Between a battery pack and the roof of its bay in a floor robot there is a gap of 1.4 mm, and something soft has to fill it so that the pack neither rattles nor lifts off its cover. The pack is 135 by 38 mm, with long edges rounded to 8 mm, and weighs 200 g. Measured from the pack's centre, the bay's roof is free from x -53 to x 68 and y -19 to 19; beyond x -53 sit the sprung battery contacts, which must stay clear. The piece stays in the bay when the pack is changed. It sees vibration, and the warmth of charging. 60,000 are needed a year.

Foam takes up the tolerance of pack, bay and cover in one cheap piece. At 2 mm thick it is squeezed to 1.4 mm, by 30%, which keeps a push on the pack even when the gap comes out a few tenths larger. I make it 100 by 30 mm. Glued to the roof with its centre 6 mm off the pack's, it starts at x -44, 9 mm from the contacts, and ends at x 56, so it bears on most of the pack's length. It needs no shape beyond a rectangle, so a steel-rule die cuts it from sheet; 2 mm corner radii keep the corners from peeling.

The model, in FreeCAD:

```python
"""Battery pad, drawn unsqueezed about its own centre, which lies at x 6 from the pack's centre.
Its face on z = 0 bears on the pack; the one on z = 2 is glued to the bay's roof."""

import FreeCAD as App
import Part
from FreeCAD import Vector

BATTERY_PAD = 2


def rects(w, h, thickness, r):
    """A plate about the origin, its upright edges rounded."""
    plate = Part.makeBox(w, h, thickness, Vector(-w / 2, -h / 2, 0))
    upright = [e for e in plate.Edges if e.BoundBox.ZLength > thickness / 2]
    return plate.makeFillet(r, upright)


result = rects(100, 30, BATTERY_PAD, r=2)
Part.show(result)
```
